- Joins a drone's arm tube to its fold hinge. Datum: the pivot axis; x along the arm, z up.
- Tube: 25 mm outside, 1 mm wall, axis at z 2, end at x 10. It has a 2.55 mm cross hole at x 22, level, to fix its rotation.
- Hinge: a 5 mm pin between cheeks 20 mm apart and 5.5 mm thick. Plastic washers, 9 mm across and 1.5 mm thick, run on the cheeks.
- Stops: the cheeks' flat ends, 6 mm from the pivot, meet the arm at 5 degrees above level and 82 below.
- Lock: a 5 mm cross pin in the cheeks, 12.5 mm inboard of the pivot and 7 mm above it with the body level, is sprung outward and moves 7 mm inward to release. It must hold the arm at both stops. The pin crosses a guide head, 8 mm wide and midway between the cheeks, that reaches 9 mm outboard of the pin and moves with it. A stop nut on the guide sets how far out the pin comes.
- A 15.5 x 8.1 mm plug passes through.
- Body: its 2 mm bottom plate, with its top 14 mm below the pivot, ends 11.5 mm inboard of the pivot. The arm must clear it, swinging and folded.
- 10 Nm repeatedly, 20 Nm proof.
- 1,200 a year.

All the thrust moment crosses this piece, again and again, so it is milled from 7075-T6 and anodised.

A 30 mm flange, 6 mm from the pivot, meets the cheeks at both stops. Behind it two 5 mm ears, 9 mm apart, take the pin. Each has a 1.1 mm deep seat, so its washer stands 0.4 mm proud.

The ears' tails are round, 17.5 mm about the pivot, and the lock pin rides on them while the arm swings. At one end it drops over a ledge, at the other under a hook.

The 28 mm barrel holds 36 mm of tube in a 25.05 mm bore. Its clamping slit runs lengthwise only, through floor and flange, because a cross slit would cut the ring that carries the moment. Two M3 screws close it underneath, and M2.5 threads at x 22 take the locating screws.

A 21 x 9 mm way through the floor passes the plug once the pivot pin is out. The barrel also has two short slots through its upper wall and a shallow scored line.

CAD program (build123d, mm):

```python
"""Arm socket. The barrel carries the whole thrust moment, so it is slit lengthwise only, right through its floor."""

import math
from build123d import *

def sin(degrees):
    return math.sin(math.radians(degrees))


def cos(degrees):
    return math.cos(math.radians(degrees))


def turned(x, y, degrees):
    return x * cos(degrees) - y * sin(degrees), x * sin(degrees) + y * cos(degrees)


M3 = 3
PINCH_CLEAR = 3.4
M3_SEAT = 6
M25 = 2.5
LEAD_IN = 0.4  # chamfer at the mouth of a seat or slot
DROOP = 82  # folded arm, below level
DIHEDRAL = 5  # spread arm, above level
STOP = 6  # pivot to both stop faces, and to the socket's flange
PIVOT_D = 5
PIVOT_CHAMFER = 0.3
WASHER_SEAT = (9, 1.1)
LOCK_X, LOCK_Z, LOCK_D, LOCK_PLAY = -12.5, 7, 5, 0.08
TUBE_D = 25
SEAT_PLAY = 0.05
SEAT_D, COLLAR_D = TUBE_D + SEAT_PLAY, 28
LUG_W, LUG_TIP, LUG_ROUND, LUG_SCREW, LUG_SEAT = 9, 21, 1.5, 17.4, 4  # tip and screw from the tube's axis, head seat from the slit
SLIT, SAW_D, SAW_OFF = 1, 40, 31  # the slitting saw runs SAW_OFF from the tube's axis
RELIEF_ROUND = 3.2  # cutter's radius behind each lug
AXIS_UP = 2  # tube's axis above the pivot
FLANGE_D, FLANGE_T, FLANGE_FILLET, SOCKET_FLOOR, SOCKET_END = 30, 2, 4.1, 10, 46
SOCKET_LUG, SOCKET_RAMP, SOCKET_LUG_FILLET, SOCKET_SCREWS = 25.5, 25, 4.2, (33, 41.5)
SOCKET_KEY = 22
SEAM_X, SEAM, SEAM_ARC = 24.5, (1, 0.2), 230  # a shallow line round the barrel: wide, deep; degrees
FLUTE_Y, FLUTE_X, FLUTE = 8, 18.5, (15, 2.2)
EAR_W, EAR_GAP, EAR_TOP, EAR_BOTTOM = 19, 9, 11.3, -6.8
CAM_R, LEDGE_ROUND, TAIL_ROUND, HOOK_ROUND = 17.5, 2.7, 1, 0.5
BITE, TAKE_UP = 0.04, 2  # the ledge stands high by the pin's play in its slot, and runs on for the stop nut's adjustment
HOOK_PLAY = 0.15  # lets the pin in under the hook
PIN_R = (LOCK_D - LOCK_PLAY) / 2
LOCKED_PIN = turned(LOCK_X, LOCK_Z, -DIHEDRAL)
LEDGE_Z, LEDGE_END = LOCKED_PIN[1] - PIN_R + BITE, LOCKED_PIN[0] + PIN_R + TAKE_UP  # the pin of a spread arm stands over this ledge
SOCKET_WAY, SOCKET_WAY_DOWN, SOCKET_WAY_ROUND = (21, EAR_GAP), 1, 3.2  # passes an XT60 plug


def near(sketch, *points):
    """The sketch's corners that lie nearest to these points."""
    return [min(sketch.vertices(), key=lambda v: math.dist((v.X, v.Y), p)) for p in points]


def drill(plane, points, d, depth):
    """Flat-ended holes that run from the plane against its normal."""
    return [plane * Pos(*p) * Solid.make_cylinder(d / 2, depth, Plane.XY.offset(-depth)) for p in points]


def mouth_chamfer(plane, d, size=LEAD_IN):
    """The lead-in of a hole that runs from the plane's origin against its normal."""
    return Solid.make_cone(d / 2, d / 2 + size, size, plane.offset(-size))


def cut(solids):
    for solid in solids:
        add(solid, mode=Mode.SUBTRACT)


def collar_section(root_round, lugs=(-90,), d=COLLAR_D):
    """A tube clamp seen from its end: the collar, and a lug toward each of these directions."""
    with BuildSketch() as s:
        with Locations(Rot(Z=lugs[0])):
            Circle(d / 2)
        for angle in lugs:
            with Locations(Rot(Z=angle)):
                Rectangle(LUG_TIP, LUG_W, align=(Align.MIN, Align.CENTER))
        root = math.sqrt(d ** 2 - LUG_W ** 2) / 2
        for x, radius in ((root, root_round), (LUG_TIP, LUG_ROUND)):
            fillet(near(s, *[turned(x, y, a) for a in lugs for y in (-LUG_W / 2, LUG_W / 2)]), radius)
    return s.sketch


def lug_relief(start, end, ramp=0):
    """Side view of what is cut away behind a lug, with the tube's axis on y = 0; the far wall leans by ramp degrees."""
    near_y, far_y = -COLLAR_D / 2, -COLLAR_D / 2 - LUG_TIP
    with BuildSketch() as s:
        Polygon((start, near_y), (start, far_y), (end + LUG_TIP * sin(ramp) / cos(ramp), far_y), (end, near_y), align=None)
        fillet(near(s, (start, near_y), (end, near_y)), RELIEF_ROUND)
    return s.sketch


def saw_cut(stop, way):
    """Side view of the slit that the saw leaves when it comes in from the collar's open end, which lies toward way."""
    with BuildSketch() as s:
        with Locations((stop + way * SAW_D, -SAW_OFF)):
            SlotCenterToCenter(2 * SAW_D, SAW_D)
    return s.sketch


def pinch_holes(side, points):
    """Head seat, clearance hole and thread across a lug; side is the slit's middle plane, facing the heads."""
    return (drill(side.offset(COLLAR_D), points, M3_SEAT, COLLAR_D - LUG_SEAT) + drill(side.offset(LUG_SEAT), points, PINCH_CLEAR, LUG_SEAT)
            + drill(side, points, M3, COLLAR_D / 2))


def tube_seat(mouth, depth, d=SEAT_D):
    """Bore for a 25 mm tube, with its lead-in."""
    return drill(mouth, [(0, 0)], d, depth) + [mouth_chamfer(mouth, d)]


def key_holes(side, points, both=True):
    """Threads for the key screws, on the collar's neutral axis; side passes through the tube's axis."""
    return drill(side.offset(COLLAR_D), points, M25, COLLAR_D * (2 if both else 1))


def ear_outline():
    """Side view of an ear. The lock pin rides on its round tail and drops in at either end: over the ledge of a spread arm, under the hook of a folded one."""
    tail = -CAM_R - 1
    hook_z = LOCK_Z + PIN_R + HOOK_PLAY
    throat = ((EAR_BOTTOM * cos(DROOP) - hook_z) / sin(DROOP), EAR_BOTTOM)
    tip = turned(-math.sqrt(CAM_R ** 2 - hook_z ** 2), hook_z, DROOP)
    heel = (STOP, EAR_BOTTOM)
    with BuildSketch() as s:
        Circle(CAM_R)
        Polygon((tail, tail), turned(tail, hook_z, DROOP), throat, heel, (STOP, EAR_TOP), (LEDGE_END, EAR_TOP), (LEDGE_END, LEDGE_Z), (tail, LEDGE_Z),
                align=None, mode=Mode.INTERSECT)
        with Locations((STOP, EAR_BOTTOM)):
            Rectangle(LEDGE_ROUND, LEDGE_ROUND, align=(Align.MAX, Align.MAX))
        with Locations((STOP - LEDGE_ROUND, EAR_BOTTOM - LEDGE_ROUND)):
            Circle(LEDGE_ROUND, mode=Mode.SUBTRACT)
        fillet(near(s, (LEDGE_END, LEDGE_Z), throat), LEDGE_ROUND)
        fillet(near(s, (tail, LEDGE_Z), (LEDGE_END, EAR_TOP)), TAIL_ROUND)
        fillet(near(s, tip), HOOK_ROUND)
    return s.sketch


def socket_way():
    with BuildSketch() as s:
        with Locations((0, -SOCKET_WAY_DOWN)):
            RectangleRounded(*SOCKET_WAY, SOCKET_WAY_ROUND, rotation=90)
    return s.sketch


def seam_sweep():
    """End view of what the saw sweeps as it scores the line round the barrel."""
    with BuildSketch() as s:
        with BuildLine(mode=Mode.PRIVATE):
            path = CenterArc((0, 0), (COLLAR_D + SAW_D) / 2 - SEAM[1], 90 - SEAM_ARC / 2, SEAM_ARC)
        SlotArc(path, SAW_D)
    return s.sketch


def flange_section():
    return collar_section(FLANGE_FILLET, d=FLANGE_D)


ear, collar, flange = ear_outline(), collar_section(SOCKET_LUG_FILLET), flange_section()
relief, slit, cable_way, seam = lug_relief(0, SOCKET_LUG, SOCKET_RAMP), saw_cut(STOP - 1, 1), socket_way(), seam_sweep()
end = Plane((0, 0, AXIS_UP), (0, 1, 0), (1, 0, 0))
side = Plane((0, 0, AXIS_UP), (1, 0, 0), (0, -1, 0))
with BuildPart() as p:
    extrude(end.offset(STOP) * flange, FLANGE_T)
    extrude(end.offset(STOP + FLANGE_T) * collar, SOCKET_END - STOP - FLANGE_T)
    extrude(side * relief, FLANGE_D, both=True, mode=Mode.SUBTRACT)
    for y in (EAR_GAP / 2, -EAR_W / 2):
        extrude(Plane.XZ.offset(y) * ear, (EAR_W - EAR_GAP) / 2, dir=(0, -1, 0))
    cut(tube_seat(end.offset(SOCKET_END), SOCKET_END - SOCKET_FLOOR))
    extrude(end.offset(STOP) * cable_way, SOCKET_FLOOR - STOP, mode=Mode.SUBTRACT)
    cut(drill(Plane.XZ.offset(EAR_W), [(0, 0)], PIVOT_D, 2 * EAR_W))
    for face in (Plane.XZ.offset(EAR_W / 2), Plane.ZX.offset(EAR_W / 2)):
        cut(drill(face, [(0, 0)], *WASHER_SEAT) + [mouth_chamfer(face, WASHER_SEAT[0], PIVOT_CHAMFER), mouth_chamfer(face.offset(-WASHER_SEAT[1]), PIVOT_D, PIVOT_CHAMFER)])
    extrude(end.offset(SEAM_X) * seam, SEAM[0] / 2, both=True, mode=Mode.SUBTRACT)
    extrude(side * slit, SLIT / 2, both=True, mode=Mode.SUBTRACT)
    cut(pinch_holes(side, [(x, -LUG_SCREW) for x in SOCKET_SCREWS]) + key_holes(side, [(SOCKET_KEY, 0)]))
    with BuildSketch(Plane.XY.offset(AXIS_UP + COLLAR_D / 8)):
        with Locations((FLUTE_X, FLUTE_Y), (FLUTE_X, -FLUTE_Y)):
            SlotOverall(*FLUTE)
    extrude(amount=COLLAR_D / 2, mode=Mode.SUBTRACT)

result = p.part
```
